Horn shaft, gear pins and mounting screws all load this servo cover. Datum: z from the case base, x towards the output, origin mid-case; mm.
- Case below: seam z 26.2, outline 40.4×19.6, with a 1 mm high lip 0.95 inside it. Ø2 screws at (±18, ±7.6) reach z 31.5.
- Output axis x 10.25: wheel Ø17.8 to z 33.25; bearing Ø10×3 from z 35.6; Ø6 shaft; horn spline from z 40.
- Stop pin Ø1.5 at radius 6.4, z 33.25–35.85, halts at ±97° from +x with 242 N.
- Pin seats Ø3.5, z 35.5–37.1, at x −0.75 and −9.75; up to 160 N.
- Gear Ø14.8 at x −0.75, to z 35.3; gear 2 at x −9.75, Ø14.8 to z 28.8, Ø10 to z 33.2, Ø4.4 to z 35.4.
- Frame: M3 screws in Ø4.5 rubber mounts, 49.5×10, against z 26.2.
- Label 10.5×15.6 at x −7.9.
- Must survive posting; 100,000 yearly.

Bearing seat, pin bosses, stops and ears can all come from one tool parted at the seam, so the cover is moulded in PA6-GF30. Walls are 0.9 mm, thinning to about 0.7 beside the output wheel, where the case width leaves no more.

Most of the bearing's seat lies in a ring of Ø13.2, which leaves 1.6 mm round it. Six crush ribs, each 0.04 mm into the bearing's radius, take up moulding scatter.

Each stop block cradles the pin 0.4 mm deep. The contact is 1.33 × 2.25 mm, so 242 N presses with 81 MPa. The blocks are tied to wall and roof to carry that.

The ears are 2.6 mm thick, each with a 1 mm web to the end wall. Their holes are Ø4.5 for the rubber mounts, open through 2.5 mm slots that an M3 screw can't pass.

The case screws cut into Ø1.7 pilots, 8 mm deep. The label lies in a 0.3 mm recess.

CAD program (CadQuery, mm):

```python
"""Top cover."""

import math
import cadquery as cq

CASE_L, CASE_W, CASE_R = 40.8, 20, 1
DRAFT = 0.5
LOWER_SEAM = 4
UPPER_SEAM = 26.2
COVER_WALL = 0.9
ROOF = 1
BEAD_D, CRUSH = 0.8, 0.04  # crush ribs take up the scatter of moulded seats
LEAD_IN, ROOT_R = 0.3, 0.3
MOUTH = 0.2  # lead-in of the smallest bores; with the chamfer of what enters it comes to 0.3 or more
EDGE_R, BLEND_R = 0.25, 0.5
SHOULDER_Z, SHOULDER_BEVEL = 35.3, 0.5
PLATFORM_Z, PLATFORM_W, PLATFORM_X, ROUND_R = 37.7, 18, -14.4, 9.7
FRAME_Z, FRAME_X, TONGUE_R = 38.1, -1.5, 1.8
HUMP_Z, HUMP_R = 37.4, 6.8
RINGS = ((13.2, 39.2), (10.9, 40))  # diameter, height
SHAFT_HOLE = 6.3
LABEL_L = 10.5
LABEL_W = 15.6
LABEL_R = 0.5
LABEL_X = -7.9
RECESS_GAP, RECESS_DEPTH = 0.3, 0.3
EAR_SPAN, EAR_W, EAR_T, EAR_R = 54.5, 18.4, 2.6, 1.8
MOUNT_PITCH, MOUNT_HOLE, MOUNT_SLOT = (49.5, 10), 4.5, 2.5
RIB_T, RIB_H = 1, 1.7
SHIFT = 0.4
OUTPUT_SHIFT = 0.2
THIRD_SHIFT = 0.15  # less than the wheel gives up, so that the stage runs free on moulded centres
# Gears: module, teeth, shift
FIRST_PINION, SECOND_WHEEL = (0.3, 12, SHIFT), (0.3, 48, -SHIFT)
THIRD_PINION, OUTPUT_WHEEL = (0.5, 10, THIRD_SHIFT), (0.5, 34, -OUTPUT_SHIFT)


def tip_d(gear):
    module, teeth, shift = gear
    return module * (teeth + 2 + 2 * shift)


def centres(pinion, wheel):
    return pinion[0] * (pinion[1] + wheel[1]) / 2


OUTPUT_X = 10.25
CENTRE_X = OUTPUT_X - centres(THIRD_PINION, OUTPUT_WHEEL)
OUTER_X = CENTRE_X - centres(FIRST_PINION, SECOND_WHEEL)
SEAT_D, SEAT_H, SEAT_PROUD, SEAT_GRIP = 3.5, 1.6, 0.1, 0.04
THRUST = 0.1
FLOAT = 0.1  # at each thrust face; the end play is 0.3 on the centre pin and 0.25 on the outer pin
FIRST_B = 0.8
THIRD_B = 1.7
OUTPUT_B = 4.1
FIRST_PINION_B = 1.75
THIRD_PINION_B = 4.45
FIRST_Z = UPPER_SEAM + SEAT_PROUD + FLOAT
THIRD_Z = FIRST_Z + THRUST + FIRST_B + FIRST_PINION_B + FLOAT
GEAR_TOP = THIRD_Z + THIRD_PINION_B + THIRD_B + THRUST
COVER_SEAT_Z = GEAR_TOP + FLOAT
SEAT_BOSS_D = 5.5
WHEEL_ROOM = tip_d(OUTPUT_WHEEL) + 0.4
SPLINE_TOP = 44
BEARING_OD = 10
BEARING_B = 3
UPPER_SEAT_D = BEARING_OD - 0.02
OUTER_LAND = 8.8
OUTPUT_Z = 28.9
OUTPUT_HUB_H = 0.25
RELIEF = 0.2
UPPER_BEARING_Z, BEARING_BOSS_Z, BEARING_BOSS_D = 35.6, 36.3, 12.2
WHEEL_TOP = OUTPUT_Z + OUTPUT_HUB_H + OUTPUT_B
STOP_R = 6.4
STOP_PIN_D = 1.5
STOP_ANGLE, STOP_GAP, STOP_L, STOP_CRADLE, STOP_CORE_D = 97, 0.35, 3.8, 0.4, 1.2
SCREW_PITCH = (36, 15.2)
CORNERS = [(x * SCREW_PITCH[0] / 2, y * SCREW_PITCH[1] / 2) for x in (-1, 1) for y in (-1, 1)]
SCREW_HOLE = 2.2
SCREW_PILOT = 1.7
PILOT_DEPTH = 8
COLUMN_R = 2


def narrowed(z):
    """How far the draft has taken each wall in at height z."""
    return abs(z - LOWER_SEAM) * math.tan(math.radians(DRAFT))


def rounded_plan(length, width, r):
    return cq.Sketch().rect(length, width).vertices().fillet(r)


def case_plan(z):
    return rounded_plan(CASE_L - 2 * narrowed(z), CASE_W - 2 * narrowed(z), CASE_R - narrowed(z))


def room_plan(z, wall):
    """The room inside the walls and between the four screw columns."""
    length, width = (size - 2 * (narrowed(z) + wall) for size in (CASE_L, CASE_W))
    between_x, between_y = (pitch - 2 * COLUMN_R for pitch in SCREW_PITCH)
    columns = cq.selectors.BoxSelector(
        (-between_x / 2 - 0.1, -between_y / 2 - 0.1, -1), (between_x / 2 + 0.1, between_y / 2 + 0.1, 1)
    )
    return (
        cq.Sketch()
        .rect(length, between_y)
        .rect(between_x, width)
        .clean()
        .vertices(columns)
        .fillet(COLUMN_R)
        .reset()
        .vertices("<X or >X or <Y or >Y")
        .fillet(BLEND_R)
    )


def round_plan(d, *places):
    return cq.Sketch().push(places).circle(d / 2)


def blended_plan(left, right, width, round_x, r):
    """A rectangle that runs into a circle, with its corners rounded."""
    corners = cq.selectors.BoxSelector((left - 1, -CASE_W, -1), (round_x, CASE_W, 1))
    return (
        cq.Sketch()
        .push([(round_x, 0)])
        .circle(r)
        .reset()
        .push([((left + right) / 2, 0)])
        .rect(right - left, width)
        .reset()
        .clean()
        .vertices(corners)
        .fillet(BLEND_R)
    )


def platform_plan(inset=0):
    return blended_plan(PLATFORM_X + inset, OUTPUT_X, PLATFORM_W - 2 * inset, OUTPUT_X, ROUND_R - inset)


def drafted(plan, z, height, angle=DRAFT, edge=0):
    """A pad on the sketch at height z; it narrows by the angle (widens, if negative), and its far edges may be rounded."""
    pad = cq.Workplane("XY", origin=(0, 0, z)).placeSketch(plan).extrude(height, taper=angle)
    return pad.faces(">Z").edges().fillet(edge) if edge else pad


def cylinder(d, height, x, z):
    return cq.Workplane("XY", origin=(x, 0, z)).circle(d / 2).extrude(height)


def turned(x, z, points):
    """A profile of (radius, height) points, revolved about the upright axis at x."""
    return cq.Workplane("XZ", origin=(x, 0, z)).polyline(points).close().revolve(360, (0, 0), (0, 1))


foot, ceiling = SHOULDER_Z - SHOULDER_BEVEL, PLATFORM_Z - ROOF
cover = drafted(case_plan(UPPER_SEAM), UPPER_SEAM, SHOULDER_Z - UPPER_SEAM, edge=EDGE_R)
half = CASE_W / 2 - narrowed(foot)
bevel = (  # bevels along the two long edges
    cq.Workplane("YZ")
    .polyline([(half + 1, foot - 1), (half + 1, foot + 1), (half - 1, foot + 1)])
    .close()
    .extrude(CASE_L, both=True)
)
cover = cover.cut(bevel).cut(bevel.mirror("XZ"))

# Platform, label frame with its tongue, hump over gear 2, and the rings round the shaft
cover = cover.union(drafted(platform_plan(), foot, PLATFORM_Z - foot, edge=EDGE_R))
frame = blended_plan(PLATFORM_X, FRAME_X, PLATFORM_W, CENTRE_X, TONGUE_R)
cover = cover.union(drafted(frame, foot, FRAME_Z - foot, edge=EDGE_R))
cover = cover.union(drafted(round_plan(2 * HUMP_R, (OUTER_X, 0)), foot, HUMP_Z - foot, edge=EDGE_R))
for d, z in RINGS:
    cover = cover.union(drafted(round_plan(d, (OUTPUT_X, 0)), ceiling, z - ceiling, edge=EDGE_R))
recess = (
    cq.Workplane("XY", origin=(LABEL_X, 0, FRAME_Z))
    .rect(LABEL_L + 2 * RECESS_GAP, LABEL_W + 2 * RECESS_GAP)
    .extrude(-RECESS_DEPTH)
    .edges("|Z")
    .fillet(LABEL_R)
)
cover = cover.cut(recess)

# Ears and their ribs
mount_holes = cq.Sketch().rarray(*MOUNT_PITCH, 2, 2).circle(MOUNT_HOLE / 2)
mount_slots = cq.Sketch().rarray(EAR_SPAN, MOUNT_PITCH[1], 2, 2).rect(EAR_SPAN - MOUNT_PITCH[0], MOUNT_SLOT)
ears = (
    drafted(rounded_plan(EAR_SPAN, EAR_W, EAR_R), UPPER_SEAM, EAR_T)
    .cut(drafted(mount_holes, UPPER_SEAM, EAR_T, -DRAFT))
    .cut(drafted(mount_slots, UPPER_SEAM, EAR_T, -DRAFT))
)
toe, heel = EAR_SPAN / 2 - 0.3, CASE_L / 2 - COVER_WALL
ribs = (
    cq.Workplane("XZ", origin=(0, 0, UPPER_SEAM + EAR_T))
    .polyline([(-toe, 0), (toe, 0), (heel, RIB_H), (-heel, RIB_H)])
    .close()
    .extrude(RIB_T / 2, both=True)
)
cover = cover.union(ears).union(ribs)

# Gear room, and pilots for the case screws
cover = cover.cut(drafted(room_plan(UPPER_SEAM, COVER_WALL), UPPER_SEAM, SHOULDER_Z - ROOF - UPPER_SEAM, edge=ROOT_R))
cover = cover.cut(drafted(platform_plan(ROOF), foot - ROOF, PLATFORM_Z - foot, edge=ROOT_R))
cover = cover.cut(cylinder(2 * (HUMP_R - ROOF), HUMP_Z - SHOULDER_Z, OUTER_X, SHOULDER_Z - ROOF))
cover = cover.cut(drafted(round_plan(WHEEL_ROOM, (OUTPUT_X, 0)), UPPER_SEAM, WHEEL_TOP + 2 * STOP_GAP - UPPER_SEAM))
cover = cover.cut(drafted(round_plan(SCREW_PILOT, *CORNERS), UPPER_SEAM, PILOT_DEPTH))
countersink = cq.Solid.makeCone(SCREW_HOLE / 2, 0, SCREW_HOLE / 2)
for x, y in CORNERS:
    cover = cover.cut(cq.Workplane(obj=countersink.moved(cq.Location((x, y, UPPER_SEAM)))))

# Two cored blocks, tied to wall and roof, that cradle the stop pin
stop_z, inner = WHEEL_TOP + STOP_GAP, BEARING_OD / 2 + 0.4
stop_h = ceiling + 0.1 - stop_z
spread = stop_h * math.tan(math.radians(DRAFT))  # the blocks widen towards the roof
cos_stop, sin_stop = math.cos(math.radians(STOP_ANGLE)), math.sin(math.radians(STOP_ANGLE))
near = STOP_PIN_D / 2 - STOP_CRADLE - spread
far = STOP_PIN_D / 2 - STOP_CRADLE + STOP_L + spread
near_end, far_end = (((PLATFORM_W - 0.1) / 2 + spread - y * cos_stop) / sin_stop for y in (near, far))
stop_base = cq.Plane(origin=(OUTPUT_X, 0, stop_z), xDir=(cos_stop, sin_stop, 0), normal=(0, 0, 1))
stop_cores = (
    cq.Workplane(stop_base)
    .moveTo(STOP_R, 0)
    .circle(STOP_PIN_D / 2)
    .moveTo(STOP_R + STOP_CORE_D, STOP_L / 2 + STOP_CRADLE)
    .circle(STOP_CORE_D / 2)
    .extrude(stop_h, taper=DRAFT)
)
stop = (
    cq.Workplane(stop_base)
    .workplane(offset=stop_h)
    .polyline([(inner - spread, near), (near_end, near), (far_end, far), (inner - spread, far)])
    .close()
    .extrude(-stop_h, taper=DRAFT)
    .cut(stop_cores)
)
cover = cover.union(stop).union(stop.mirror("XZ"))

# Seat of the upper bearing with six crush ribs, and bosses for the two pin seats
cover = cover.union(cylinder(BEARING_BOSS_D, ceiling - BEARING_BOSS_Z, OUTPUT_X, BEARING_BOSS_Z))
bearing_top = UPPER_BEARING_Z + BEARING_B
bearing_seat = turned(
    OUTPUT_X,
    0,
    [
        (0, BEARING_BOSS_Z),
        (UPPER_SEAT_D / 2 + LEAD_IN, BEARING_BOSS_Z),
        (UPPER_SEAT_D / 2, BEARING_BOSS_Z + LEAD_IN),
        (UPPER_SEAT_D / 2, bearing_top),
        (OUTER_LAND / 2, bearing_top),
        (OUTER_LAND / 2, bearing_top + RELIEF),
        (SHAFT_HOLE / 2, bearing_top + RELIEF),
        (SHAFT_HOLE / 2, SPLINE_TOP),
        (0, SPLINE_TOP),
    ],
)
crush_ribs = (
    cq.Workplane("XY", origin=(OUTPUT_X, 0, bearing_top))
    .polarArray((BEARING_OD + BEAD_D) / 2 - CRUSH, 30, 360, 6)
    .circle(BEAD_D / 2)
    .extrude(-(bearing_top - BEARING_BOSS_Z - 2 * LEAD_IN))
)
cover = cover.cut(bearing_seat).union(crush_ribs)
seat_r = (SEAT_D - SEAT_GRIP) / 2
for x in (CENTRE_X, OUTER_X):
    pin_seat = turned(
        x,
        COVER_SEAT_Z + SEAT_PROUD,
        [(0, 0), (seat_r + MOUTH, 0), (seat_r, MOUTH), (seat_r, SEAT_H - SEAT_PROUD), (0, SEAT_H - SEAT_PROUD)],
    )
    cover = cover.union(cylinder(SEAT_BOSS_D, ceiling - COVER_SEAT_Z, x, COVER_SEAT_Z + SEAT_PROUD)).cut(pin_seat)

result = cover
```
